Stacks of wooden pallets roll into a palletiser on a conveyor. On the side with the chain guard, one piece must lead the stack in, centre it and stop it.

- Datum: conveyor centre line (x 0), middle of the 2 m module (y 0, travel toward +y), roller tops (z 0).
- Pallets are 800 mm square, run centred on x -26 and must stop with their front edge at y 505. Their 100 mm corner blocks stand between z 22 and 100.
- Two riser blocks carry the piece: tops at z 28, centres at x 470, y ±553, each 102 mm long with two M10 bolts 79 mm apart along y.
- The guard's top is at z 27. Two screw heads, 8.5 mm wide and 5 high, stand on it at x 427.5, y ±276.5.
- A sensor post starts at x 487.
- Load: ten pallets, 140 kg, at 0.22 m/s; the rollers then push with about 0.2 kN a side.
- 20 a year.

One flat plate can do all three jobs, because everything that touches the pallet lies at one height. On the risers an 8 mm plate covers z 28 to 36, where it meets the corner blocks and passes over the bottom boards.

The straight edge is at x 379, which leaves the pallet 5 mm. Ahead of it the edge slopes outward by 28 mm over 250, so a stack up to 33 mm off line is still caught. At y 505 a nose steps in by 90 mm and overlaps the corner block by 85. It is 99 mm deep in the direction of the push, so 0.2 kN hardly stresses it.

The plate passes 1 mm over the guard, so two 13 mm holes clear the screw heads. Its back edge at x 485 misses the sensor post by 2 mm. It is laser-cut from S235, with 4 mm corners, and zinc-plated.

The part in FreeCAD (millimetres):

```python
"""Wide guide. Lies over the chain guard and two of its screws.

Here z = 0 is the plate's underside, 28 above the roller tops; x and y are the conveyor's.
"""

import FreeCAD as App
import Part
from FreeCAD import Vector

Z = Vector(0, 0, 1)
SIDES = (-1, 1)
CLEAR = {4: 4.5, 5: 5.5, 6: 6.6, 8: 9, 10: 11, 12: 13, 16: 17.5, 18: 18.5, 20: 26}
CONVEYORS = ((1105, -3105), (3680, -2985))  # middle of each outer end
MODULE_L = 2000
CONVEYOR_W = 970
ROLLER_PITCH = 79
ROLLER_COUNT = 25
ROLLER_Y = [(k - (ROLLER_COUNT - 1) / 2) * ROLLER_PITCH for k in range(ROLLER_COUNT)]
ROLLER_GAPS = [(k + 0.5) * ROLLER_PITCH for k in range(ROLLER_COUNT // 2)]
PALLET_LANE = -26  # pallets run 32 clear of the chain guard
GUARD_SCREWS = [s * ROLLER_GAPS[k] for s in SIDES for k in (3, 10)]
CHAIN_GUIDE_X = 427.5
RISER, RISER_X, RISER_Y = (24, 102, 35), 470, (ROLLER_Y[-6], ROLLER_Y[-1])  # blocks under the guide, which uses the first y
GUIDE_T, GUIDE_PLAY, GUIDE_LEAD, GUIDE_NOSE = 8, 5, (28, 250), 90
PALLET = 800
STATION_STOP = PALLET / 2 - CONVEYORS[0][1] - 1.5 * MODULE_L  # where a pallet's front edge stops, from the module's middle


def grid(dx, dy, at=(0, 0)):
    return [(at[0] + i * dx / 2, at[1] + j * dy / 2) for i in (SIDES if dx else (0,)) for j in (SIDES if dy else (0,))]


def level(spots, z):
    return [(x, y, z) for x, y in spots]


def drilled(shape, d, depth, spots, out=Z):
    """Holes into a face that looks along out."""
    return shape.cut([Part.makeCylinder(d / 2, depth, Vector(*p), out * -1) for p in spots])


def outline(corners):
    """A face through the corners."""
    points = [Vector(x, y, 0) for x, y in corners]
    return Part.Face(Part.makePolygon(points + points[:1]))


def pallet_guide(side):
    """Leads a pallet in by its blocks, centres it, and stops it."""
    edge, back, end = PALLET_LANE + side * (PALLET / 2 + GUIDE_PLAY), side * CONVEYOR_W / 2, RISER_Y[0] + RISER[1] / 2
    mouth, nose = edge + side * GUIDE_LEAD[0], edge - side * GUIDE_NOSE
    guide = outline([(back, -end), (mouth, -end), (edge, GUIDE_LEAD[1] - end), (edge, STATION_STOP), (nose, STATION_STOP),
                     (nose, end), (back, end)]).extrude(Z * GUIDE_T)
    guide = guide.makeFillet(4, [e for e in guide.Edges if e.BoundBox.ZLength > GUIDE_T / 2])
    for s in SIDES:
        guide = drilled(guide, CLEAR[10], GUIDE_T, level(grid(0, ROLLER_PITCH, (side * RISER_X, s * RISER_Y[0])), GUIDE_T))
    return guide


guide = pallet_guide(1)
guide = drilled(guide, CLEAR[12], GUIDE_T, [(CHAIN_GUIDE_X, y, GUIDE_T) for y in GUARD_SCREWS if abs(y) < RISER_Y[0]])

result = guide
Part.show(result)
```
